- Lid of a small sea-water chamber; three measuring probes screw into it and hang in the water.
- Datum: the chamber's axis, at its top rim.
- The chamber is 70 mm across with a 46 mm bore, slightly tapered over the first 2 mm.
- Its rim has M4 threads at radius 29 mm, at 0°, 120° and 240°.
- Each probe has an M12 × 1.5 thread 14 mm long, an 18 mm hexagon with an O-ring under it, and a 10 mm stem.
- Pressure: 1 bar at most.
- The lid is taken off with its probes for cleaning, then must seal again.
- Yearly number: 20.

A lid that is opened often should not depend on how hard its screws are turned, so it seals on the bore. A 10 mm spigot, 45.8 mm across, carries an O-ring of 42 × 2 mm in a 42.8 mm groove. The 46 mm bore leaves 1.6 mm for the 2 mm cord, a squeeze of 20%. The groove sits halfway down, below the bore's taper. At 1 bar the lid is pushed up with 166 N, only 55 N for each M4 screw.

The probes' radius has little freedom. Their hexagons measure 20.8 mm over the corners and would touch at a radius of 12 mm. At 13 mm they clear each other by 1.7 mm, and 2.4 mm remains between thread and groove. They stand between the lid's screws.

Flange and spigot make 22 mm, enough for the probes' full 14 mm of thread. Turned acetal resists sea water and gives the groove a smooth finish.

The model, in CadQuery:

```python
"""Cell cap."""

import math
import cadquery as cq

CLEAR = {3: 3.4, 4: 4.5, 5: 5.5, 6: 6.6, 8: 9, 12: 13}  # clearance holes
CELL_D = 70
CELL_BORE = 46
CELL_SCREW_R = 29
CAP_T = 12
CAP_SPIGOT = 10
CAP_PLAY = 0.2
GROOVE_D = 42.8
GROOVE_W = 2.65
PROBE_R = 13


def polar(radius, angle):
    return radius * math.cos(math.radians(angle)), radius * math.sin(math.radians(angle))


CAP_SCREWS = [polar(CELL_SCREW_R, angle) for angle in (0, 120, 240)]
PROBES = [polar(PROBE_R, angle) for angle in (60, 180, 300)]

spigot, groove = (CELL_BORE - CAP_PLAY) / 2, -CAP_SPIGOT / 2
cap = (
    cq.Workplane("XZ")
    .polyline([
        (0, -CAP_SPIGOT),
        (spigot - 0.5, -CAP_SPIGOT),
        (spigot, 0.5 - CAP_SPIGOT),
        (spigot, groove - GROOVE_W / 2),
        (GROOVE_D / 2, groove - GROOVE_W / 2),
        (GROOVE_D / 2, groove + GROOVE_W / 2),
        (spigot, groove + GROOVE_W / 2),
        (spigot, 0),
        (CELL_D / 2, 0),
        (CELL_D / 2, CAP_T),
        (0, CAP_T),
    ])
    .close()
    .revolve(360, (0, 0, 0), (0, 1, 0))
    .faces(">Z")
    .workplane(origin=(0, 0, 0))
    .pushPoints(CAP_SCREWS)
    .hole(CLEAR[4])
    .pushPoints(PROBES)
    .hole(12)
)

result = cap
```
